A hydraulic cylinder lying beside a trencher's box beam swings the digging arm. Two flat anchors, one above and one below its rear eye, hold it to the beam. This is the lower one.

- Datum: the cylinder's pin, 24.75 mm in diameter, upright, 218 mm out from the beam's flat side.
- The eye is 78 mm wide, and the anchors' facing sides are 80 mm apart.
- Force along the beam: 42 kN rearward or 32 kN forward, shared equally by the two anchors.
- An upright tie between the anchors stands on this part from 45 to 165 mm out from the beam, within 10 mm of the pin's line.
- Two loose 16 mm drop pins must hang here when not in use. At 145 mm from the beam, the space below is free from 15 mm behind the cylinder's pin rearward.
- Outdoors. 1,000 a year.

The force acts along the beam, 218 mm out, so the anchor is a short bracket bent in its own plane. That calls for a long root rather than a thick plate. I use 10 mm S355, laser-cut, with a root 280 mm long, from 172 mm behind the pin to 108 mm ahead of it. Half the push gives 21,200 x 218 / 130,700 = 35 MPa there.

The sides taper to a rounded nose 35 mm beyond the pin's centre. The pin's hole is reamed to 25 mm after welding, because the weld would pull a finished hole out of line with the upper anchor.

Two 17 mm holes, 47 and 79 mm behind the pin and 145 mm from the beam, take the drop pins clear of what lies below. They weaken the plate where the moment has already fallen, and the stress there is about 63 MPa. The ends of the root weld are the places to inspect.

The model, in CadQuery:

```python
"""Lower anchor, with its underside at z = 0.

The origin is on the beam's centre line, 50 mm inside its flat side and 788 mm ahead of the cylinder's pin.
x points forward, y out from the beam toward the cylinder.
"""

import cadquery as cq

PLATE = 10
SPINE = (100, 140, 4.5)
PIN = 25
TRANSPORT = (16, 175, 156, 4.5, 4)
TRANSPORT_HOLE = TRANSPORT[0] + 1
FLANK = SPINE[0] / 2
LOWER_ROOT = (-960, -680)
ANCHOR_NOSE = 35
NOSE_RADIUS = 25
STOW = [(-867, 195), (-835, 195)]  # the transport pins hang in the lower anchor
SWING_BASE = (-788, 268)


def anchor_outline(rear, front):
    x, y = SWING_BASE
    return [(front, FLANK), (x + ANCHOR_NOSE - 10, y + ANCHOR_NOSE), (x - ANCHOR_NOSE - 5, y + ANCHOR_NOSE), (rear, FLANK)]


t = PLATE
corners = anchor_outline(*LOWER_ROOT)

result = (
    cq.Workplane("XY")
    .polyline(corners)
    .close()
    .moveTo(*SWING_BASE)
    .circle(PIN / 2)
    .pushPoints(STOW)
    .circle(TRANSPORT_HOLE / 2)
    .extrude(t)
    .edges("|Z")
    .edges(">Y")
    .fillet(NOSE_RADIUS)
)
```
